A fan draws air through a block of condenser fins. Gaps over and under the block would let air slip past, and must be filled.

- The block is 44 mm deep in the direction of the air.
- The gap under it, to the steel floor, is 21.5 mm. The gap over it, to a steel deck, is 22.5 mm.
- Three fastenings stand down from the deck into the upper gap, near the edge of the fins where the air enters. Two are M4 nuts whose screws reach 5 mm down, 6 mm in from that edge; one is an M8 nut whose stud reaches 8.5 mm down, 2 mm in. They lie 17, 93 and 168 mm from the end plate that has no flange in the gap, the M8 last.
- Lengthwise, each gap is free for 286 mm, between the edge of an end plate's flange and the other end plate. The last 22.5 mm at one end hold the flange and its screws.
- The deck is lowered on last, so the upper filling must give way by hand force.
- The fins are 0.2 mm aluminium and bend easily.
- Slight suction, warm dusty air.
- Use one part for both gaps; 400 condensers a year.

Thin fins and a deck lowered by hand call for something soft, so I use foam, glued in place. Sheet 10 mm thick is cut on a steel-rule die, which costs little and leaves clean edges.

Three layers make 30 mm. Under the block they are squeezed to 21.5 mm, or by 28 %, and over it to 22.5 mm, or by 25 %. One strip therefore serves both gaps, six to a condenser and 2,400 a year. Two layers would make only 20 mm and not reach across.

Each strip is 282 x 40 mm with corners of 3 mm radius. That leaves 2 mm at each end and 2 mm inside the fins' front and back edges.

The strip as drawn would not lie flat on the deck over the three nuts. Before the layer next to the deck is glued, cut three notches in its long edge with a knife, 16 mm long and 9 mm deep, where the nuts stand. Behind them 31 mm of foam still closes the gap, and the other five strips stay whole.

The 22.5 mm beside the end plate's flange stay partly open. With the 2 mm of play that is about 25 x 22 mm at top and bottom, under 1 % of the fins' face, and I accept that leak.

The part in CadQuery (millimetres):

```python
"""Plenum seal. Three layers close the gap over the fins, and three the gap under them; each is squeezed by a quarter."""

import cadquery as cq

CHEEK_Y = (-180, 130)
FIN_W = 44
CHEEK_FLANGE = 24
FOAM = 10

result = (
    cq.Workplane("XY")
    .rect(CHEEK_Y[1] - CHEEK_Y[0] - CHEEK_FLANGE - 4, FIN_W - 4)
    .extrude(FOAM)
    .edges("|Z")
    .fillet(3)
)
```
